Cover the drives in the robot's outer arm. x counts from the elbow axis, heights from the robot's foot.

The arm's rim, at 260, follows half circles of 60 about x = 0 and 375. Inside it stands a lip of radius 56.5, 3 high, and 9 high round the elbow axis. Above it a steel ring about that axis is 112.4 across from 276.8 to 288.8; its M4 threads face outward at 284.5, at 157.5° and 202.5°. Motors 60 square reach 397 at x = 0, 422 at x = 130 and 417 at x = 204.

On top, a 2 mm panel lies flush at 423, with end radii of 26.8 about x = 375 and 21.8 about x = 280. Under it, a fixed socket plate (x = 260.5 to 342.5, up to 45.6 wide, top at 421) stays behind when the cover lifts. A tube, 46 across with a flange 49 x 1.2, hangs in the cover at x = 375.

It must not feed a flame. 500 a year.

The cover needs a close fit on the lip inside and stepped seats outside, so both faces matter. That speaks for moulding rather than vacuum forming. PC-ABS V0 puts itself out; the wall is 3 mm.

To keep the tool free of slides, every wall leans: 1.5° low down, 2.2° above a soft crease, and 1° on the turret that carries the panel. The two screw holes of 4.5 in the rear end are drilled afterwards in a jig.

At the rim the inside is 57 in radius, 0.5 off the lip. With the same lean all round, it would come in to 56.25 at 288.8, only 0.05 off the steel ring, and mouldings vary by more than that: the cover could bind on the ring before it lands on the rim. So the inside of the rear end is 0.4 larger in radius from the rim up to 290, which leaves 0.45 at the ring, 0.9 at the lip and a wall of 2.6 there. This relief is a cone about the elbow axis: it runs out in the straight sides near x = 7, and widens toward the rim, so the core still draws. The sides and the front end keep the close fit on the lip. The arched roof is highest at 436, near the tallest motor, and falls toward both ends. The turret has a recess 2 deep for the panel over a deck of 2.5. The deck has a window 0.5 larger than the socket plate all round, and a hole of 46.3 with a seat for the tube's flange.

The model, in CadQuery:

```python
"""Cover."""

import math
import cadquery as cq

L2 = 375
SEAM = 260
PLATE_T = 2
CLEAR = {2.5: 2.9, 3: 3.4, 4: 4.5, 5: 5.5, 6: 6.6, 8: 9}
OUTER_R = 60
COVER_SCREW_Z, COVER_SCREW_TURNS = 284.5, (157.5, 202.5)
COVER_WALL = 3
RELIEF_R, RELIEF_TOP = 57.4, 290  # inside the rear end, clear of the steel ring: radius at the rim, upper end
COVER_DRAFT, COVER_LEAN, CROWN_R, CREASE_H = 1.5, 2.2, 210, 10
CREST = [(-70, 116), (-30, 142), (0, 156), (40, 168), (80, 174), (120, 176), (160, 174), (210, 167), (250, 158), (300, 143), (350, 123), (400, 97), (445, 66)]  # x, height over the seam
CREASE = [(-70, 50), (15, 61), (80, 66), (150, 66), (215, 63), (295, 55), (355, 47), (400, 39), (445, 28)]  # x, height over the seam
CREASE_STEP = [(-70, 2), (0, 2.6), (150, 2.6), (300, 1.6), (400, 0.4), (445, 0.2)]  # x, how far the wall steps in
RIDGE = [(-70, 40), (-30, 30), (10, 19), (80, 14), (200, 13), (300, 15), (360, 20), (400, 26), (445, 29)]  # x, size of the blend from wall to roof
TURRET_TOP, TURRET_R, TURRET_REAR, TURRET_REAR_R, TURRET_BLEND, TURRET_DRAFT = 423, 29, 280, 24, 8, 1
TURRET_RIM = 1.8
TURRET_LEDGE = 4
TURRET_DECK = 2.5
TURRET_WINDOW_END = 343
GUARD_D = 46
GUARD_FLANGE_D = 49
GUARD_FLANGE_T = 1.2
PANEL_PLAY = 0.3


def polar(r, angle):
    return r * math.cos(math.radians(angle)), r * math.sin(math.radians(angle))


def slope(angle):
    return math.tan(math.radians(angle))


DECK_FACE = TURRET_TOP - PLATE_T


def disc(d, x, z0, z1):
    return cq.Workplane("XY", origin=(x, 0, z0)).circle(d / 2).extrude(z1 - z0)


def cover_screw_face(r, angle, z=COVER_SCREW_Z):
    return cq.Plane(origin=(*polar(r, angle), z), xDir=(0, 0, 1), normal=(*polar(1, angle), 0))


def fair(table, x):
    """The height at x of a fair curve through the table's points."""
    k = max(0, min(len(table) - 2, sum(px <= x for px, _ in table) - 1))

    def rate(i):
        (xa, ya), (xb, yb) = table[max(i - 1, 0)], table[min(i + 1, len(table) - 1)]
        return (yb - ya) / (xb - xa)

    (x0, y0), (x1, y1) = table[k], table[k + 1]
    t, h = (x - x0) / (x1 - x0), x1 - x0
    return (1 + 2 * t) * (1 - t) ** 2 * y0 + t * (1 - t) ** 2 * h * rate(k) + t * t * (3 - 2 * t) * y1 + t * t * (t - 1) * h * rate(k + 1)


def roof(x, y, wall):
    """Height of the cover's roof over the seam, a wall further in."""
    steep = math.hypot(fair(CREST, x + 0.5) - fair(CREST, x - 0.5), y / CROWN_R)
    return fair(CREST, x) - y * y / (2 * CROWN_R) - wall * math.hypot(1, steep)


def cover_rib(x0, angle, wall):
    """Points up the cover from the rim at this place and bearing: band, crease, upper wall, ridge, and the ridge's end on the roof."""
    c, s = polar(1, angle)
    x_rim = x0 + OUTER_R * c
    low = fair(CREASE, x_rim) - wall * 0.15
    r_low = OUTER_R - wall - low * slope(COVER_DRAFT)
    high, r_high = low + CREASE_H, r_low - CREASE_H * slope(COVER_DRAFT) - fair(CREASE_STEP, x_rim)
    lean, corner = slope(COVER_LEAN), high
    for _ in range(8):
        r_corner = r_high - (corner - high) * lean
        corner = roof(x0 + r_corner * c, r_corner * s, wall)
    blend = fair(RIDGE, x_rim) - 0.7 * wall
    down = min(blend * 1.2, 0.85 * (corner - high))
    r_in = r_corner - blend
    arc = [(r_corner + down * lean, corner - down), (r_corner, corner), (r_in, roof(x0 + r_in * c, r_in * s, wall))]
    ridge = [tuple((1 - t) ** 2 * a + 2 * t * (1 - t) * b + t * t * d for a, b, d in zip(*arc)) for t in (0, 0.05, 0.15, 0.3, 0.5, 0.75, 1)]
    return [cq.Vector(x0 + r * c, r * s, SEAM + h) for r, h in [(OUTER_R - wall, 0), (r_low, low), (r_high, high), *ridge]]


def cover_hump(wall=0):
    """The cover without its turret, as a solid; with a wall, the room inside it."""
    ends, sides = range(-90, 90, 10), [L2 * (1 - math.cos(math.pi * k / 18)) / 2 for k in range(18)]
    places = [(L2, a) for a in ends] + [(L2 - x, 90) for x in sides] + [(0, 180 + a) for a in ends] + [(x, 270) for x in sides]
    places = places[45:] + places[:45]
    ribs = [cover_rib(x, a, wall) for x, a in places]
    steps = [0]
    for a, b in zip(ribs, ribs[1:] + ribs[:1]):
        steps.append(steps[-1] + (b[0] - a[0]).Length)
    top_x = max(CREST, key=lambda p: p[1])[0]
    rings = [list(ring) for ring in zip(*ribs)]
    eaves = rings[-1]
    for f in (0.95, 0.87, 0.76, 0.62, 0.47, 0.32, 0.19, 0.1, 0.05, 0.02):  # the roof closes toward its highest point
        ring = []
        for p in eaves:
            x, y = top_x + (p.x - top_x) * f, p.y * f ** 0.7
            height = roof(x, y, wall) if f > 0.02 else roof(top_x, 0, wall)
            ring.append(cq.Vector(x, y, SEAM + height))
        rings.append(ring)
    wires = [cq.Wire.assembleEdges([cq.Edge.makeSpline(ring, periodic=True, parameters=steps)]) for ring in rings]
    bands = [cq.Solid.makeLoft(wires[:4], True), cq.Solid.makeLoft(wires[3:])]
    faces = [face for band in bands for face in band.Faces() if face.geomType() != "PLANE"]
    faces += [cq.Face.makeFromWires(wires[0]), cq.Face.makeFromWires(wires[-1])]
    return cq.Solid.makeSolid(cq.Shell.makeShell(faces)).fix()


def turret_plan(z, inset=0):
    """The turret's outline at height z: round about the tube's axis, narrowing to the rear."""
    a = math.degrees(math.asin((TURRET_R - TURRET_REAR_R) / (L2 - TURRET_REAR)))
    (fx, fy), (rx, ry) = polar(TURRET_R - inset, 90 + a), polar(TURRET_REAR_R - inset, 90 + a)
    return (
        cq.Workplane("XY", origin=(0, 0, z))
        .moveTo(L2 + fx, -fy)
        .threePointArc((L2 + TURRET_R - inset, 0), (L2 + fx, fy))
        .lineTo(TURRET_REAR + rx, ry)
        .threePointArc((TURRET_REAR - TURRET_REAR_R + inset, 0), (TURRET_REAR + rx, -ry))
        .close()
    )


def cover_body(wall=0):
    """Hump and turret, blended; with a wall, the room inside."""
    below, above = 110, 25
    turret = cq.Solid.makeLoft([turret_plan(TURRET_TOP + h, wall + h * slope(TURRET_DRAFT)).val() for h in (-below, above)])

    def at_turret_foot(edge):
        box = edge.BoundingBox()
        return box.xmin > TURRET_REAR - 2 * TURRET_REAR_R and box.zmin > TURRET_TOP - below and box.zmax < TURRET_TOP + 5

    top = TURRET_TOP - (TURRET_DECK + PLATE_T if wall else 0)
    return (
        cq.Workplane(obj=cover_hump(wall))
        .union(cq.Workplane(obj=turret))
        .edges("%BSPLINE")
        .filter(at_turret_foot)
        .fillet(TURRET_BLEND + wall)
        .cut(turret_plan(top, wall - TURRET_BLEND).extrude(TURRET_TOP + 2 * above - top))
    )


def window(z0, z1):
    """The way through the turret's deck for the socket plate."""
    rear = cq.Workplane("XY", origin=(0, 0, z0)).box(TURRET_WINDOW_END, 2 * OUTER_R, z1 - z0, centered=(False, True, False))
    return turret_plan(z0, TURRET_LEDGE).extrude(z1 - z0).intersect(rear).edges("|Z and >X").fillet(COVER_WALL)


relief = (
    cq.Workplane("XZ")
    .polyline([(0, SEAM), (RELIEF_R, SEAM), (RELIEF_R - (RELIEF_TOP - SEAM) * slope(COVER_DRAFT), RELIEF_TOP), (0, RELIEF_TOP)])
    .close()
    .revolve(360, (0, 0, 0), (0, 1, 0))
)

cover = (
    cover_body()
    .cut(cover_body(COVER_WALL))
    .cut(relief)  # the relief round the steel ring
    .cut(turret_plan(DECK_FACE, TURRET_RIM).extrude(TURRET_TOP + 1 - DECK_FACE))  # the panel's recess
    .cut(disc(GUARD_FLANGE_D + PANEL_PLAY, L2, DECK_FACE - GUARD_FLANGE_T, DECK_FACE))
    .cut(window(DECK_FACE - COVER_WALL, TURRET_TOP))
    .cut(disc(GUARD_D + PANEL_PLAY, L2, DECK_FACE - COVER_WALL, TURRET_TOP))
)
for a in COVER_SCREW_TURNS:
    cover = cover.cut(cq.Workplane(cover_screw_face(OUTER_R + 1, a)).circle(CLEAR[4] / 2).extrude(-3 * COVER_WALL))

result = cover
```
